- Carries the floating head of an engraving machine and comes off its vertical slide as one unit with it, once the sensor holder is off.
- Datum: middle of the slide's seat; x right, y up, depth forward from the seat.
- Slide: M6 threads at (±48, ±21) and (±24, ±21); two 5 mm pins at (±52, 5), standing out 8 mm.
- In front: a guide rail 12 wide and 95 long, upright on x 0, with M3 screws at y ±12.5 and ±37.5.
- In front: a sensor holder that covers x -49 to -23, y -21 to -5, with M4 screws at (-44.5, -10) and (-27.5, -10).
- On top, at y 55: a spring block, M4 screws at x ±16, depth 5.
- On the right, at x 60: a nozzle arm, one M5 screw at y -47, depth 5.
- Load: 6.8 kg, 42 mm ahead of the seat.
- 60 a year; chips and dust.

Everything here hangs on one flat plate, so I mill both faces of a 6061-T6 blank to 10 mm. That thickness lets the top and right edges take M4 and M5 threads at mid depth, with 2.5 mm or more of metal on each side. The outline is 120 x 115 mm, from y -60 to 55, which backs the whole 95 mm rail.

Four screws in the outer M6 threads hold the plate. The load asks little of them: 67 N x 42 mm over the 42 mm between the rows is 67 N, shared by the upper two. Their heads are sunk 6 mm, flush with the face, because the sensor holder lies partly over the lower left one. 4 mm of plate stay under each head.

Two reamed holes fit over the slide's pins, so the head returns to its place after a change. The M3 and M4 threads in the face go right through. The edge threads are tapped in a jig.

CAD program (build123d, mm):

```python
"""Tool plate."""

from build123d import *

X, Y, Z = Vector(1, 0, 0), Vector(0, 1, 0), Vector(0, 0, 1)
ORIGIN = (0, 0, 0)
BOTH = (-1, 1)
PITCH = {3: 0.5, 4: 0.7, 5: 0.8, 6: 1.0}
CLEAR = {3: 3.4, 4: 4.5, 5: 5.5, 6: 6.6}
SEAT = {3: 6.5, 4: 8, 5: 10, 6: 11}
DOWEL = 5
DOWEL_FIT = 0.02
DOWEL_PILOT = 4.8
PLATE_T = 10
TOOL_PLATE_W, TOOL_PLATE_LOW, TOOL_PLATE_TOP = 120, 190, 305
TOOL_Z = 250                                # height in the machine of the middle of the slide's seat, which is y 0 of the plate
TOOL_SCREWS = [(i * 48, j * 21) for i in BOTH for j in BOTH]
TOOL_DOWELS = [(s * 52, 5) for s in BOTH]
MINI_SCREWS = (-37.5, -12.5, 12.5, 37.5)
SPRING_BLOCK_SCREW = 16
HOLDER_X = -36
HOLDER_H = 16
HOLDER_Z = 229
HOLDER_SCREWS = (-8.5, 8.5)
ARM_Z = 203
ON_BASE = (Align.CENTER, Align.CENTER, Align.MIN)
hole_table = []                             # every machined hole of the plate: kind, place, direction and size


def frame(at=ORIGIN, up=Z, across=None):
    """A place with its z along up and its x along across."""
    return Location(Plane(origin=at, x_dir=across, z_dir=up))


def on(z, points):
    return [(x, y, z) for x, y in points]


def boss(points, way, d, length, mode=Mode.ADD):
    with Locations(*[frame(p, way) for p in points]):
        Cylinder(d / 2, length, align=ON_BASE, mode=mode)


def pierce(points, way, d, depth):
    boss(points, way, d, depth, Mode.SUBTRACT)


def sink(points, way, d, depth):
    """A 90 degree mouth, d across at the face."""
    with Locations(*[frame(p, way) for p in points]):
        Cone(d / 2, d / 2 - depth, depth, align=ON_BASE, mode=Mode.SUBTRACT)


def hole(kind, points, way, d, depth, **more):
    pierce(points, way, d, depth)
    hole_table.extend(dict(kind=kind, at=Vector(p), way=way, d=d, depth=depth, **more) for p in points)


def drill(points, way, d, depth):
    hole("drill", points, way, d, depth)


def counterbore(points, way, m, seat, depth, clear=None):
    drill(points, way, clear or CLEAR[m], depth)
    hole("seat", points, way, SEAT[m], seat)


def tap(points, way, m, depth, end="blind", pitch=None):
    """A thread that ends "blind", goes "through", or is cut in an extruded "port"."""
    pitch = pitch or PITCH[m]
    hole("tap", points, way, m, depth, end=end, pitch=pitch)
    if end == "blind":
        pierce(points, way, m - pitch, depth + 3 * pitch)


def dowel_hole(points, way, depth, end="blind", press=False):
    """A press or slip fit, reamed "through", "bottomed", or "blind" with its pilot hole a little deeper."""
    d = DOWEL - DOWEL_FIT if press else DOWEL + DOWEL_FIT
    hole("ream", points, way, d, depth, end=end)
    sink(points, way, d + 0.6, 0.3)
    if end == "blind":
        pierce(points, way, DOWEL_PILOT, depth + 1)


def outline(points, radius=0):
    """A face through corners (x, y) or (x, y, radius)."""
    if sum(a[0] * b[1] - a[1] * b[0] for a, b in zip(points, points[1:] + points[:1])) < 0:
        points = points[::-1]
    corners = [(Vector(p[0], p[1]), p[2] if len(p) > 2 else radius) for p in points]
    with BuildSketch(mode=Mode.PRIVATE) as sketch:
        Polygon(*[c for c, _ in corners], align=None)
        for size in sorted({r for _, r in corners if r}):
            fillet([v for v in sketch.vertices() if any(r == size and (Vector(v) - c).length < 1e-6 for c, r in corners)], size)
    return sketch.sketch


def plate(x0, x1, y0, y1, thick, radius=0, z=0, mode=Mode.ADD):
    extrude(Pos(0, 0, z) * outline([(x0, y0), (x1, y0), (x1, y1), (x0, y1)], radius), thick, dir=Z, mode=mode)


top = TOOL_PLATE_TOP - TOOL_Z
with BuildPart() as p:
    plate(-TOOL_PLATE_W / 2, TOOL_PLATE_W / 2, TOOL_PLATE_LOW - TOOL_Z, top, PLATE_T, 3)
    counterbore(on(PLATE_T, TOOL_SCREWS), -Z, 6, 6, PLATE_T)
    dowel_hole(on(PLATE_T, TOOL_DOWELS), -Z, PLATE_T, "through")
    tap([(0, y, PLATE_T) for y in MINI_SCREWS], -Z, 3, PLATE_T, "through")
    tap([(HOLDER_X + x, HOLDER_Z + HOLDER_H - 5 - TOOL_Z, PLATE_T) for x in HOLDER_SCREWS], -Z, 4, PLATE_T, "through")
    tap([(s * SPRING_BLOCK_SCREW, top, PLATE_T / 2) for s in BOTH], -Y, 4, 10)
    tap([(TOOL_PLATE_W / 2, ARM_Z - TOOL_Z, PLATE_T / 2)], -X, 5, 12)

result = p.part
```
